- The plate joins a pneumatic gripper unit to the end of a robot-tool frame and passes air between a valve and the unit. 300 are needed a year.
- Datum: plate centre; y along the unit, z up.
- Unit side: a flat pad 286 × 82 mm with eight M10 threads at y ±40 and ±120, z ±27, and two 10 mm dowels at y ±85, z −27, which stand 31 mm out of the pad and reach through the plate into the frame's end plate. Two air channels in the pad, at z 12 and z −12, have their own seals and need a flat lid.
- Frame side: an end plate from z −53 to 62 with ten M6 threads at y 0, ±63, ±126, z ±46.5, and a window of 120 × 64 mm.
- In the window stands a valve with ports at y 0, z ±12, and two M5 screws at y ±21, z 0.
- The unit must come off the frame as a whole, from the unit's side.
- Moment: about 450 N m about y. Air: up to 8 bar.

Two sets of screws from opposite sides settle this plate. The M10 screws go in from the frame's side, before the unit is hung, and their heads are sunk 11 mm so that the face stays flat. The M6 screws go in from the unit's side. At z ±46.5 their 10 mm heads just clear the 82 mm high pad, and they sit in open notches 10 mm deep.

That asks for 22 mm of thickness: 12 mm remains under the M6 heads and 11 mm under the M10. The plate is 280 × 106 mm, milled from 6061 in two set-ups, tumbled and anodised.

One dowel has a round hole and the other a slot 1 mm longer than wide, so the pair locates without fighting over its spacing. Two 5 mm holes carry the air straight through, each with an O-ring seat at the valve. The five upper M6 screws resist 450 N m over about 0.1 m, or 900 N each.

CAD program (build123d, mm):

```python
"""Mounting plate. y and z start at its centre; x runs towards the frame, with the unit's pad at x = 9 and the frame's end plate at x = 31."""

import math
from typing import NamedTuple
from build123d import *

X = Vector(1, 0, 0)
Y = Vector(0, 1, 0)
BOTH = (1, -1)
LEAD_IN = 0.4  # chamfer at the mouth of tapped and reamed holes
DOWEL_SLOT = 1  # of two dowels that only locate, the second stands in a slot so much longer than wide
G18 = 9.728  # ISO 228 G1/8
PITCH = {3: 0.5, 4: 0.7, 5: 0.8, 6: 1, 8: 1.25, 10: 1.5, G18: 0.907}
CORE = {3: 2.5, 4: 3.3, 5: 4.2, 6: 5, 8: 6.8, 10: 8.5, G18: 8.8}
CLEAR = {3: 3.4, 4: 4.5, 5: 5.5, 6: 6.6, 8: 9, 10: 11}
CAP_SEAT = {4: (8, 4.5), 5: (9.5, 5.5), 6: (11, 6.5), 8: (14, 8.5), 10: (17.5, 11)}  # counterbores for ISO 4762


class Holes(NamedTuple):
    """Like holes: their mouths, the way out of the metal, size, depth, and a counterbore (d, depth) or countersink (d,)."""
    at: list
    out: Vector
    d: float
    depth: float
    kind: str = "drilled"  # drilled, flat (bottomed), reamed or tapped
    through: bool = False
    seat: tuple = ()

    @property
    def pilot(self):
        """Size, depth and point angle of the drill."""
        if self.kind == "tapped" and self.d == G18:
            return CORE[G18], self.depth + 1.5, 180
        if self.kind == "tapped":
            return CORE[self.d], self.depth + 3 * PITCH[self.d], 140
        if self.kind == "reamed":
            return round(self.d) - 0.2, self.depth + 0.6, 140 if self.through else 180
        return self.d, self.depth, 180 if self.kind == "flat" else 140


class DowelSlot(NamedTuple):
    """A through slot for the second of two dowels: its mouth, the way out of the metal, the way to the first dowel, width and depth."""
    at: tuple
    out: Vector
    along: Vector
    d: float
    depth: float

    @property
    def pilot(self):
        """The hole that lets the cutter in."""
        return Holes([self.at], self.out, self.d - 1, self.depth, through=True)


def clearance(at, out, screw, depth, sunk=False):
    return Holes(at, out, CLEAR[screw], depth, through=True, seat=CAP_SEAT[screw] if sunk else ())


def tan(angle):
    return math.tan(math.radians(angle))


CORNER = 1
PAD_X = 9
CHANNELS = {"open": (13.5, 12), "close": (132.5, -12)}  # half length and z of the air channels in the pad, each joining two chambers
CHANNEL_WIDTH = 5
FACE_DEPTH = 1.15
PAD_SCREWS = [(y, s * 27) for y in (-120, -40, 40, 120) for s in BOTH]
PAD_DOWELS = [(s * 85, -27) for s in BOTH]  # in mounting plate and frame the first has a hole and the second a slot
MOUNT_X, MOUNT_Y, MOUNT_Z, NOTCH, NOTCH_DEPTH = 31, 140, 53, (18, 20, 4.5), 10
MOUNT_SCREWS = [(63 * k, s * 46.5) for k in range(-2, 3) for s in BOTH]
NOTCHES = [(y, z + math.copysign(3, z)) for y, z in MOUNT_SCREWS]
HOLD_SCREWS = [(s * 21, 0) for s in BOTH]
MOUNT_HOLES = clearance([(MOUNT_X, *p) for p in PAD_SCREWS], X, 10, MOUNT_X - PAD_X, sunk=True)
MOUNT_DOWEL = Holes([(MOUNT_X, *PAD_DOWELS[0])], X, 10, MOUNT_X - PAD_X, "reamed", through=True)
MOUNT_SLOT = DowelSlot((MOUNT_X, *PAD_DOWELS[1]), X, Y, MOUNT_DOWEL.d, MOUNT_DOWEL.depth)
MOUNT_WAYS = Holes([(MOUNT_X, 0, z) for _, z in CHANNELS.values()], X, CHANNEL_WIDTH, MOUNT_X - PAD_X, through=True, seat=(10, FACE_DEPTH))
MOUNT_VALVE_TAPS = Holes([(MOUNT_X, *p) for p in HOLD_SCREWS], X, 5, 12, "tapped")
MOUNT_EDGE_HOLES = clearance([(PAD_X + NOTCH_DEPTH, *p) for p in MOUNT_SCREWS], -X, 6, MOUNT_X - PAD_X - NOTCH_DEPTH)


def facing(at, out):
    """A place whose z points along out."""
    return Plane(Vector(at), z_dir=out).location


def rounded(points, radii=None):
    """A sketch of a polygon, with one radius at all corners or {corner: radius}."""
    with BuildSketch() as sketch:
        with BuildLine():
            Polyline(*points, close=True)
        make_face()
        round_corners(sketch, radii if isinstance(radii, dict) else dict.fromkeys(points, radii) if radii else {})
    return sketch.sketch


def round_corners(sketch, radii):
    for corner, radius in radii.items():
        fillet(sketch.vertices().sort_by_distance(corner)[0], radius)


def prism(sketch, plane, amount, mode=Mode.ADD):
    """Extrudes a flat sketch from a plane, along the plane's normal."""
    extrude(plane * sketch, amount, dir=plane.z_dir, mode=mode)


def turned(outline, mode=Mode.ADD):
    """Revolves (radius, z) points about z."""
    revolve(Plane.XZ * rounded(outline), Axis.Z, mode=mode)


def hole_shape(h):
    """The room that one hole takes, under z = 0."""
    r = h.d / 2
    outline = [(r, 0), (r, -h.depth)]
    if len(h.seat) == 2:
        outline[:1] = [(h.seat[0] / 2, 0), (h.seat[0] / 2, -h.seat[1]), (r, -h.seat[1])]
    elif h.seat or h.kind in ("tapped", "reamed"):
        mouth = h.seat[0] / 2 if h.seat else r + LEAD_IN
        outline[:1] = [(mouth, 0), (r, r - mouth)]
    d, depth, point = h.pilot
    if not h.through and d < h.d:
        outline += [(d / 2, -h.depth), (d / 2, -depth)]
    tip = h.depth if h.through else depth + d / 2 * tan(90 - point / 2)
    with BuildPart() as room:
        turned([(0, 0), *outline, (0, -tip)])
    return room.part


def drill(*sets):
    for h in sets:
        room = hole_shape(h)
        with Locations(*(facing(at, h.out) for at in h.at)):
            add(room, mode=Mode.SUBTRACT)


def slot_outline(slot):
    with BuildSketch() as sketch:
        SlotCenterToCenter(DOWEL_SLOT, slot.d)
    return sketch.sketch


def cut_slot(slot):
    """Cuts a dowel's slot, with a lead-in at its mouth."""
    outline, mouth = slot_outline(slot), Plane(slot.at, x_dir=slot.along, z_dir=slot.out)
    prism(outline, mouth, -slot.depth, Mode.SUBTRACT)
    extrude(mouth.offset(-LEAD_IN) * outline, LEAD_IN, taper=-45, mode=Mode.SUBTRACT)


with BuildPart() as plate:
    with BuildSketch(Plane.YZ.offset(PAD_X)):
        RectangleRounded(2 * MOUNT_Y, 2 * MOUNT_Z, CORNER)
    extrude(amount=MOUNT_X - PAD_X)
    with BuildSketch(Plane.YZ.offset(PAD_X)):  # open seats for the screws into the frame
        with Locations(*NOTCHES):
            RectangleRounded(*NOTCH)
    extrude(amount=NOTCH_DEPTH, mode=Mode.SUBTRACT)
    drill(MOUNT_HOLES, MOUNT_DOWEL, MOUNT_WAYS, MOUNT_VALVE_TAPS, MOUNT_EDGE_HOLES)
    cut_slot(MOUNT_SLOT)

result = plate.part
```
